This piece joins four winding ends to four leads inside a small motor's rear cap.
- Datum: motor axis, x towards the lead exit; heights from the stator's face.
- Support: two posts at x = 14.5, y = ±7.6, tops at 4 mm, with 1 mm pins to be staked over.
- Winding ends, 0.28 mm wire, rise from the coils below at ±21° and ±32° from x, and are soldered from above.
- Leads: four, 1 mm across, in pairs centred on y = ±1.6, leaving along x. A tug must not reach the solder; 0.5 mm cord is available for tying.
- Exit grommet: a hollow 7.6 mm wide from x = 15.8 to 18.4. Its flanges, 3.9 to 6 mm either side of the middle, start at x = 15.0 and rest against the cap's wall.
- Keep clear of a hub 23 mm across and cap walls that lean in to x = 15.95 and y = ±9.25 at a height of 4.8 mm. The cap's floor, at 6.8 mm, is lined with 0.2 mm insulating film over the joints.
- Coils of enamelled wire lie beneath. 20,000 a year.

The coils lie just below, so the board is single-sided FR4, 0.8 mm thick, with bare laminate facing down. It is etched and routed in panels.

Its inner edge follows a 23.8 mm circle, 0.4 mm clear of the hub. Four open notches there, 1 mm wide and 0.65 mm deep, let the winding ends come up from below and be laid in sideways, with no threading through holes. Holes of 1.1 mm fit the pins, with 1.25 mm of board round each centre.

A tongue 7.2 mm wide reaches x = 18.3, inside the grommet. A 1.3 mm hole in its middle and a notch in each edge let cord tie down each pair of leads, so the cord takes the pull. Under a hard pull the posts give until the board's shoulders at x = 14.9 press the grommet's flanges, 0.1 mm away, against the cap's wall, which takes the rest.

CAD program (build123d, mm):

```python
"""Connection board. z = 0 is its underside, 4 mm above the stator's face; the copper on its top isn't modelled."""

import math
from build123d import *

EDGE = 0.2
POST_AT = (14.5, 7.6)
BOARD_T, BOARD_FLAT, BOARD_BORE, BOARD_SPAN, BOARD_HOLE = 0.8, 14.9, 23.8, 39, 1.1
BOARD_R, EAR = 0.5, 1.25  # corners; board round each stake's middle
TONGUE_W, TONGUE_END = 7.2, 18.3  # carries the leads into the grommet
WIRE_NEAR = 21
WIRE_FAR = 32
WIRE_NOTCH_W, WIRE_NOTCH_DEEP = 1, 0.65  # open notches bring the winding ends up to their pads
LEAD_D = 1
PAIR_AT, PAIR_PITCH = 1.6, 1.1  # on the board the two leads of a phase lie side by side
CORD_AT = 16.7
CORD_HOLE = 1.3
PAIR_W = PAIR_PITCH + LEAD_D
GROMMET_PLAY = 0.1
FLANGE_W = 12


def slope(angle):
    return math.tan(math.radians(angle))


STAKES = [(POST_AT[0], side * POST_AT[1]) for side in (1, -1)]
WINDING_PADS = [("A-", -WIRE_FAR), ("A+", -WIRE_NEAR), ("B-", WIRE_NEAR), ("B+", WIRE_FAR)]


def board_outline():
    (x, y), tongue = POST_AT, TONGUE_W / 2
    shoulder = FLANGE_W / 2 + GROMMET_PLAY
    half = [(TONGUE_END, tongue), (BOARD_FLAT, tongue), (BOARD_FLAT, shoulder), (x + EAR, shoulder + x + EAR - BOARD_FLAT), (x + EAR, y + EAR), ((y + EAR) / slope(BOARD_SPAN), y + EAR)]
    with BuildSketch() as sketch:
        Polygon(*half, (0, 0), *[(u, -v) for u, v in half[::-1]], align=None)
        fillet([v for v in sketch.vertices() if v.X > x and abs(v.Y) > y], EAR)
        fillet([v for v in sketch.vertices() if v.X > x and abs(v.Y) < shoulder + EDGE], BOARD_R)
        Circle(BOARD_BORE / 2, mode=Mode.SUBTRACT)
        with Locations(*[Rot(0, 0, angle) * Pos(BOARD_BORE / 2, 0) for _, angle in WINDING_PADS]):
            SlotOverall(2 * WIRE_NOTCH_DEEP, WIRE_NOTCH_W, mode=Mode.SUBTRACT)
        # the outer legs of the ties lie in these
        with Locations((CORD_AT, tongue), (CORD_AT, -tongue)):
            SlotOverall(TONGUE_W - 2 * PAIR_AT - PAIR_W + EDGE, CORD_HOLE, rotation=90, mode=Mode.SUBTRACT)
    return sketch.sketch


with BuildPart() as board:
    extrude(board_outline(), amount=BOARD_T)
    with Locations(*STAKES):
        Hole(BOARD_HOLE / 2)
    with Locations((CORD_AT, 0)):
        Hole(CORD_HOLE / 2)

result = board.part
```
